A delivery robot's driven wheel hangs on this trailing arm. Taking the floor under the axle as datum, the arm turns on a 10 mm pin 100 mm ahead and 45 mm up, between lugs 23 mm apart. It holds a fixed 17 mm axle with two level flats, 14 mm across, at 82.5 mm height; a bar with two M6 screws, 36 mm apart, closes on the axle from below. The wheel's middle is 45 mm to one side and bears 170 N, with up to 15 N m of drive torque. A 30 mm coil spring stands over the axle on a seat held by one M5 screw, 104 mm up. The swing is 8.5 degrees each way, ended by 5 mm rubber buffers above and below a chassis plate that lies at 92 to 97 mm, 60 mm ahead of the axle. 6,000 a year.

The spring stands straight over the axle, so the wheel's load hardly bends the arm. What sets its thickness is the wheel's offset: 170 N x 45 mm = 7.7 N m tilts it on the pin. In 20 mm plate, two 9 mm flanged bushes have their middles 13 mm apart and take 590 N each, about 6.5 MPa. Two 5 mm bushes in a 12 mm arm would see 17 MPa. That is with the robot standing. At the full 15 N m the tyre pushes forward with 15 / 0.0825 = 182 N, also 45 mm to the side, and the pivot's height adds 182 x 45 / 100 = 82 N to the wheel's load. The outer bush then takes about 1,160 N, or 13 MPa, which acetal stands for short spells; in the 12 mm arm it would be 33 MPa.

The outline is laser-cut from S235, then zinc plated. Besides the threads, only the fits are machined: a 12 mm reamed bore for the bushes, and a jaw milled to 17.03 mm, open downward, which keeps the axle square. Its lower faces stop 0.5 mm short of the axle's flat, so that the bar grips the axle first. They have M6 threads 14 mm deep.

The same outline makes both end stops. The beam meets the buffer under the chassis plate at full bump, and a finger that hooks over the plate meets the upper one at full droop.

The part in CadQuery (millimetres):

```python
"""Suspension arm."""

import math
import cadquery as cq

SIDES = (1, -1)  # left, right
PITCH = {3: 0.5, 4: 0.7, 5: 0.8, 6: 1}
CHASSIS_Z = 92
CHASSIS_T = 5
CHASSIS_TOP = CHASSIS_Z + CHASSIS_T
TYRE_D = 165
AXLE_FLATS = 14
ARM_T = 20
ARM_THREAD = 14
JAW_W, JAW_CORNER = 17.03, 1.5
PIVOT_Y, PIVOT_Z = -100, 45  # low, so that braking and backing take little load off the tyre
PIVOT_D = 10
ARM_SWING = 8.5
ARM_TOP = 104
STOP_Y = -60
BUFFER = (16, 5)
CLAMP_T = 12
CLAMP_SCREW_Y = 18


def tan(degrees):
    return math.tan(math.radians(degrees))


def drilled(d, depth, wide, wide_depth):
    """The room of a blind hole under z = 0 with the drill's point; its first part may be tapped or reamed wider."""
    points = [(0, 0), (wide / 2, 0), (wide / 2, -wide_depth)]
    points += [(d / 2, -wide_depth), (d / 2, -depth), (0, -depth - d / 2 * tan(31))]
    return cq.Workplane("XZ").polyline(points).close().revolve(360, (0, 0), (0, 1))


def tapped(d, depth):
    """The room of a blind coarse thread, drilled three pitches deeper."""
    return drilled(d - PITCH[d], depth + 3 * PITCH[d], d, depth)


JAW_ROOF, CLAMP_Z = (TYRE_D + AXLE_FLATS) / 2, (TYRE_D - AXLE_FLATS) / 2 - CLAMP_T

lever, cos = STOP_Y + BUFFER[0] / 2 - PIVOT_Y, math.cos(math.radians(ARM_SWING))
beam = PIVOT_Z + (CHASSIS_Z - BUFFER[1] - PIVOT_Z - lever * tan(ARM_SWING)) * cos
finger = PIVOT_Z + (CHASSIS_TOP + BUFFER[1] - PIVOT_Z + lever * tan(ARM_SWING)) * cos
eye, jaw, under, seat = 12, JAW_W / 2, CLAMP_Z + CLAMP_T + 0.5, JAW_ROOF

# (y, z) points; a third number rounds that corner
outline = [(PIVOT_Y - eye, PIVOT_Z - eye, 11), (PIVOT_Y + eye, PIVOT_Z - eye, 12), (-28, 62, 12), (-28, under, 2)]
outline += [(-jaw, under), (-jaw, seat, JAW_CORNER), (jaw, seat, JAW_CORNER), (jaw, under)]
outline += [(27, under, 2), (27, ARM_TOP, 6), (-20, ARM_TOP, 3), (-24, finger + 12, 6)]
outline += [(STOP_Y - 10, finger + 12, 5), (STOP_Y - 10, finger, 2), (-40, finger, 4), (-40, beam, 4)]
outline += [(STOP_Y - 4, beam, 10), (PIVOT_Y + 6, PIVOT_Z + eye, 10), (PIVOT_Y - eye, PIVOT_Z + eye, 11)]

arm = cq.Workplane("YZ").polyline([p[:2] for p in outline]).close().extrude(ARM_T / 2, both=True)
for p in outline:
    if len(p) > 2:
        arm = arm.edges(cq.selectors.NearestToPointSelector((0, p[0], p[1]))).fillet(p[2])

# pivot eye
arm = arm.cut(cq.Workplane("YZ").center(PIVOT_Y, PIVOT_Z).circle(PIVOT_D / 2 + 1).extrude(ARM_T, both=True))

# clamp screw threads, upwards from the underside
thread = tapped(6, ARM_THREAD).rotate((0, 0, 0), (1, 0, 0), 180)
for s in SIDES:
    arm = arm.cut(thread.translate((0, s * CLAMP_SCREW_Y, under)))

# spring seat hole, down into the jaw
arm = arm.cut(cq.Workplane("XY", origin=(0, 0, under)).circle(5 / 2).extrude(ARM_TOP + 0.5 - under))

result = arm
```
